We need 100 a year of the plate that carries the right hip drive of an exoskeleton under the pelvic frame. From the hip axis: the drive's output has a 30 mm pilot, 3 mm long, and eight M5 threads on 48 mm. The frame's foot seats on the plate's drive side from 70 mm up, between 30 mm ahead and 65 mm behind. It has M5 threads 86.5 mm up, at 20 and 2 mm ahead and 16 and 34 mm behind, and a lip that can bear on a top edge 94 mm up. The thigh turns 1 mm off the plate, 120 degrees forward and 30 back. Its 8 mm stop pin, 50.5 mm below the axis, reaches 4.2 mm into the plate's thickness. Loads are 82 N m about the axis and 100 N sideways at the sole, 0.99 m down. The wearer's hip is on the other face, so nothing may stand out there.

Sideways bending sets the thickness. Near the top of the disc the plate is 74 mm wide; at 8 mm thick, 104 N m gives 132 MPa, comfortable for 7075-T6.

The stop is a groove, 8.6 mm wide and 4.5 mm deep, milled into the drive side. Its ends catch the pin about 2 degrees past the working range, where 82 N m makes 1.6 kN, or 48 MPa under the pin.

All screws go in from the wearer's side, with heads sunk 0.4 mm below the face. The eight in the drive hold 173 N m by friction. The four in the frame hold only about 65 N m, so the top edge is cut straight to bear on the frame's lip. An ear to the rear widens the seat to 93 mm under the frame's foot. A second pocket lightens the disc where the groove doesn't run.

The plate is milled in two set-ups, with the pilot bored.

The part in build123d (millimetres):

```python
"""Hip plate right."""

import functools
import math
from build123d import *

HIP_RANGE = (-30, 120)
PLATE_T, PLATE_R, PILOT_D, PLATE_HOLE = 8, 58, 30, (5.5, 5)
STOP_R, STOP_PIN_D, STOP_OVERRUN = 50.5, 8, 1.5
TRUSS_SPAN = (-30, 65)
HIP_PLATE_TOP = 94
TRUSS_SCREWS = [(x, 86.5) for x in (-20, -2, 16, 34)]
CLEAR = {2.5: 2.7, 3: 3.4, 4: 4.5, 5: 5.5, 6: 6.6}
COUNTERBORE = {3: 6, 4: 8, 5: 9.5, 6: 11}
UP = (0, 0, 1)
DOWN = (0, 0, -1)
STAND = (Align.CENTER, Align.CENTER, Align.MIN)


def sin(angle):
    return math.sin(math.radians(angle))


def cos(angle):
    return math.cos(math.radians(angle))


def bolt_circle(d, count, start=0):
    return [(d / 2 * cos(start + 360 * k / count), d / 2 * sin(start + 360 * k / count)) for k in range(count)]


OUTPUT_SCREWS, FLANGE_HOLES = (bolt_circle(48, 8, start) for start in (22.5, 0))
PLATE_HOLES = bolt_circle(70, 12)


def path(corners, closed=False):
    """Edges through corners (x, y), each rounded by its third number."""
    points, edges, last = [Vector(*c[:2]) for c in corners], [], None
    for k, (point, corner) in enumerate(zip(points, corners)):
        enter = leave = point
        if len(corner) > 2:
            back, on = (points[k - 1] - point).normalized(), (points[(k + 1) % len(points)] - point).normalized()
            half = back.get_angle(on) / 2
            enter, leave = (point + way * corner[2] * cos(half) / sin(half) for way in (back, on))
        if last is None:
            first = enter
        else:
            edges.append(Edge.make_line(last, enter))
        if len(corner) > 2:
            edges.append(Edge.make_three_point_arc(enter, point + (back + on).normalized() * corner[2] * (1 / sin(half) - 1), leave))
        last = leave
    return Wire(edges + [Edge.make_line(last, first)] if closed else edges)


def outline(*corners):
    """A face inside corners (x, y) or (x, y, radius)."""
    area = sum(a[0] * b[1] - b[0] * a[1] for a, b in zip(corners, corners[1:] + corners[:1]))
    return Face(path(corners if area > 0 else corners[::-1], closed=True))


def at(points, z):
    return [(x, y, z) for x, y in points]


def bore(mouths, way, d, depth, lead=0):
    """Holes from their mouths along a way, with a 45 degree lead-in."""
    with Locations(*[Plane(mouth, z_dir=way) for mouth in mouths]):
        Cylinder(d / 2, depth, align=STAND, mode=Mode.SUBTRACT)
        if lead:
            Cone(d / 2 + lead, d / 2, lead, align=STAND, mode=Mode.SUBTRACT)


def counterbore(mouths, way, d, depth):
    bore(mouths, way, CLEAR[d], depth)
    bore(mouths, way, COUNTERBORE[d], d + 0.4)


def output_plate(stem, first, last, unloaded):
    """The disc on a drive's output, with its stem, the groove in which the stop pin runs between two angles, and a pocket between two more."""
    with BuildPart() as plate:
        with BuildSketch() as shape:
            Circle(PLATE_R)
            add(outline(*stem))
            fillet([v for v in shape.vertices() if abs(math.hypot(v.X, v.Y) - PLATE_R) < 0.01 and v.Y > 1], 7)
        extrude(amount=PLATE_T)
        with BuildSketch(Plane.XY.offset(PLATE_T)):
            SlotArc(Edge.make_circle(STOP_R, start_angle=first - STOP_OVERRUN, end_angle=last + STOP_OVERRUN), STOP_PIN_D + 0.6)
            SlotArc(Edge.make_circle(47, start_angle=unloaded[0], end_angle=unloaded[1]), 15)
        extrude(amount=-4.5, mode=Mode.SUBTRACT)
        bore([(0, 0, PLATE_T)], DOWN, PILOT_D, 3.5, lead=0.5)
        counterbore(at(OUTPUT_SCREWS, 0), UP, 5, PLATE_T)
        bore(at(PLATE_HOLES, 0), UP, *PLATE_HOLE)
    return plate.part


@functools.cache
def make_hip_plate_left():
    front, rear = TRUSS_SPAN
    disc = output_plate([(front, 30), (front, HIP_PLATE_TOP, 1), (41, HIP_PLATE_TOP, 2), (48, 87, 7), (rear - 2, 87, 3), (rear - 2, 56, 5), (44, 56, 7), (44, 20)], 270 - HIP_RANGE[1], 270 - HIP_RANGE[0], (-35, 15))
    with BuildPart() as plate:
        add(disc)
        counterbore(at(TRUSS_SCREWS, 0), UP, 5, PLATE_T)
    return plate.part


part = make_hip_plate_left()
about = Plane.YZ

result = mirror(part, about=about)
```
